- Small plate for a short notice on a machine's side wall. Three are used: one above the air regulator, one above the lubricator and one at the wall's upper rear corner.
- All three should be interchangeable blanks.
- The wall is painted steel plate, flat, leaning back by 21.5°.
- Tightest places: 107 mm of width at the rear corner, between the wall's end and a larger plate; 82 mm of height between regulator and lubricator.
- The text must stand out from a blue wall.
- Coolant mist, oil from the lubricator, wiping.
- 36 a year.

One blank has to suit three places, so the two tightest set the limits: 107 mm of width and 82 mm of height. I chose 74 × 40 mm, which leaves at least 16 mm on each side when centred, enough to get fingers and a screwdriver in.

It is laser-cut from 1 mm aluminium 5052, then tumbled to take off the burr and painted white. White gives dark lettering a clear ground on a blue wall. If the paint is scratched, the aluminium beneath does not bleed rust over the text.

Four 3.6 mm holes for M3 screws sit 4.5 mm in from the edges. That keeps the middle free for the notice. Corners of 4 mm radius leave nothing sharp to catch a rag.

The model, in CadQuery:

```python
"""Label plate."""

import cadquery as cq

LABEL_W = 74
LABEL_H = 40
TAG_T = 1
CLEAR = {3: 3.6, 5: 5.5, 6: 6.6, 8: 9, 10: 11, 12: 13, 16: 17.5, 20: 22}

LABEL_BOLTS = [(a * (LABEL_W / 2 - 4.5), b * (LABEL_H / 2 - 4.5)) for a in (-1, 1) for b in (-1, 1)]

result = (
    cq.Workplane("XY")
    .box(LABEL_W, LABEL_H, TAG_T, centered=(True, True, False))
    .edges("|Z")
    .fillet(4)
    .cut(cq.Workplane("XY").pushPoints(LABEL_BOLTS).circle(CLEAR[3] / 2).extrude(TAG_T))
)
```
